Office drawers need a bright pull that people can grip with their fingertips, with at least 20 mm of depth behind its middle. It sits on an 18 mm thick front with two 4.5 mm holes at 64 mm centres, through which M4 screws reach 7 mm past the outer face. Somebody will tug at a locked drawer, so it must take 200 N straight outwards. The cabinet rolls under desks, and the handle should stand out no more than 35 mm. Two go on each cabinet, 24,000 a year, and there is money for a mould.

At 24,000 a year a die pays, and zinc casts a curved bow with solid feet in one shot. The casting is drilled, tapped, tumbled and chromed.

The bow is 88 mm long, stands 31 mm out and leaves 25 mm for the fingers. Its middle is an ellipse 6 mm deep and 9.5 mm high. Taken as a beam between the screws, 200 N gives 3,200 N mm there, or about 110 MPa with the grip nicks deducted, roughly half of zinc's yield.

The feet deepen to 20 mm at the screws. Each is drilled 3.3 mm to a depth of 10 mm and tapped M4 for 8.5 mm, so a screw that reaches in 7 mm never bottoms. Beside the thread about 1.3 mm of zinc remains, which is the thinnest place but for the pointed ends, which run out to 1 mm high.

The section is symmetrical about the plane of the bow, so the die parts there. Two rows of slanted nicks, 0.4 mm deep, give grip on the outer face.

The part in FreeCAD (millimetres):

```python
"""Handle."""

import FreeCAD as App
import Part
from FreeCAD import Vector

WIDTH = 400
HANDS = LEFT, RIGHT = -1, 1
HANDLE_CENTRES, HANDLE_THREAD, HANDLE_TAP_DEPTH, HANDLE_DRILL, HANDLE_DRILL_DEPTH = 64, 4, 8.5, 3.3, 10
BOW = [(0, 25, 31, 9.5), (10, 24, 30.5, 9), (20, 19.5, 27.5, 8), (26, 9, 24.5, 7.5), (32, -13, 20, 7), (38, -11, 12, 4.5), (44, -2.5, 1.5, 1)]
NICKS, NICK_PITCH, NICK_Z, NICK_R, NICK_DEPTH, NICK_SLANT = 15, 3, 3, 0.9, 0.4, 20
Y = Vector(0, 1, 0)
Z = Vector(0, 0, 1)


def bore(body, points, d, depth):
    return body.cut([Part.makeCylinder(d / 2, depth, p, -Y) for p in points])


def section(x, inside, outside, high):
    centre = Vector(x, -(inside + outside) / 2, 0)
    across, up = Y * ((outside - inside) / 2), Z * (high / 2)
    # the major axis comes first
    if up.Length > across.Length:
        ellipse = Part.Ellipse(centre + up, centre - across, centre)
    else:
        ellipse = Part.Ellipse(centre + across, centre + up, centre)
    return Part.Wire(ellipse.toShape())


def nick(bow, x, z):
    ray = Part.makeLine(Vector(x, -WIDTH, z), Vector(x, 0, z))
    spot = min(ray.common(bow).Vertexes, key=lambda v: v.Y)
    p = spot.Point
    face = min(bow.Faces, key=lambda f: f.distToShape(spot)[0])
    n = face.normalAt(*face.Surface.parameter(p))
    axis = App.Rotation(n, -NICK_SLANT).multVec(n.cross(Z.cross(n)))
    axis.normalize()
    centre = p + n * (NICK_R - NICK_DEPTH)
    return Part.makeCylinder(NICK_R, 2 * NICK_PITCH, centre - axis * NICK_PITCH, axis)


def handle_casting():
    """A bow with pointed ends and two rows of slanted nicks; it seats on y = 0."""
    sections = [section(*row) for row in [(-x, *rest) for x, *rest in BOW[:0:-1]] + BOW]
    bow = Part.makeLoft(sections, True, False, False, 8)
    nicks = [nick(bow, NICK_PITCH * (k - NICKS // 2), s * NICK_Z) for k in range(NICKS) for s in HANDS]
    half = bow.common(Part.makeBox(WIDTH, WIDTH, WIDTH, Vector(-WIDTH / 2, -WIDTH, -WIDTH / 2)))
    return half.cut(nicks)


feet = [Vector(h * HANDLE_CENTRES / 2, 0, 0) for h in HANDS]
handle = handle_casting()
handle = bore(handle, feet, HANDLE_DRILL, HANDLE_DRILL_DEPTH)
handle = bore(handle, feet, HANDLE_THREAD, HANDLE_TAP_DEPTH)

result = handle
Part.show(result)
```
